Two battery leads cross the floor of a flat steel case in a home battery. Small holders on that floor keep them in place, three to a lead.

- The floor is flat steel sheet, 1.2 mm thick. It keeps out rain and may not be pierced.
- Lead: 16 mm², silicone insulated, 8 mm across. It lies straight over the holder, and its insulation must not meet a cut edge.
- A cable tie 2.5 mm wide holds it down, and must be threaded after the holder is fixed.
- Load: a short circuit of 4.5 kA drives the leads apart. At 25 mm spacing, 110 mm of lead takes 2 x 10⁻⁷ x 4500² / 0.025 x 0.11 = 18 N.
- -10 to 55 °C, for ten years.
- Six in a product, 120,000 a year.

A strip of 1.2 mm DC01 is bent into a low arch with two feet and spot welded to the floor, one spot in each foot. Welding needs no hole, so the floor stays tight. Each foot has about 11 x 11 mm of flat for the electrode, and two spots are ample for 18 N.

The arch is 4.5 mm high, which leaves 3.3 mm beneath it for the tie. The tie goes through crosswise and round the lead.

The lead runs from foot to foot, so it crosses only the rounded bends. The cut edges lie beside it: the strip is 11 mm wide and the lead 8, which leaves 1.5 mm on each side. The tie does cross those edges, and tumbling takes off their burrs.

At 120,000 a year the piece is blanked, and formed by slides. It is coated together with the case, after welding.

CAD program (FreeCAD, mm):

```python
"""Lead bridge. A battery lead lies along it, and is tied through its arch."""

import math
import FreeCAD as App
import Part
from FreeCAD import Vector

TIE_MOUNT_H = 4.5
SHEET = 1.2
LEAD_BRIDGE = (42, 18, 10, TIE_MOUNT_H, 11)  # over all, foot and top of its arch; height and width


def outline(points):
    """A polygon through (point, corner radius); radius 0 leaves the corner sharp."""
    corners = []
    for i, (p, r) in enumerate(points):
        if r == 0:
            corners.append((p, None, p))
            continue
        a = (points[i - 1][0] - p).normalize()
        b = (points[(i + 1) % len(points)][0] - p).normalize()
        half = a.getAngle(b) / 2
        start = p + a * (r / math.tan(half))
        middle = p + (a + b).normalize() * (r / math.sin(half) - r)
        end = p + b * (r / math.tan(half))
        corners.append((start, middle, end))
    edges = []
    for (start, middle, end), following in zip(corners, corners[1:] + corners[:1]):
        if middle is not None:
            edges.append(Part.Arc(start, middle, end).toShape())
        edges.append(Part.LineSegment(end, following[0]).toShape())
    return Part.Face(Part.Wire(edges))


def folded(line, t, r):
    """The section of a strip t thick along a middle line in x, z, with inside bend radius r."""
    ways = [(b - a).normalize() for a, b in zip(line, line[1:])]
    edges = {1: [], -1: []}
    for p, a, b in zip(line, ways[:1] + ways, ways + ways[-1:]):
        mitre = Vector(-a.z - b.z, 0, a.x + b.x) * (1 / (1 + a.dot(b)))
        turn = a.x * b.z - a.z * b.x
        for hand, edge in edges.items():
            q = p + mitre * (hand * t / 2)
            if abs(turn) < 1e-6:
                edge.append((q, 0))
            else:
                edge.append((q, r if hand * turn > 0 else r + t))
    return outline(edges[-1] + edges[1][::-1])


def hat_section(width, foot, top, height, length):
    """A channel along y that stands on its two flanges; foot and top are between the middles of its legs."""
    half = [(top / 2, height - SHEET / 2), (foot / 2, SHEET / 2), (width / 2, SHEET / 2)]
    line = [Vector(x, -length / 2, z) for x, z in [(-x, z) for x, z in half[::-1]] + half]
    return folded(line, SHEET, SHEET).extrude(Vector(0, length, 0))


result = hat_section(*LEAD_BRIDGE)
Part.show(result)
```
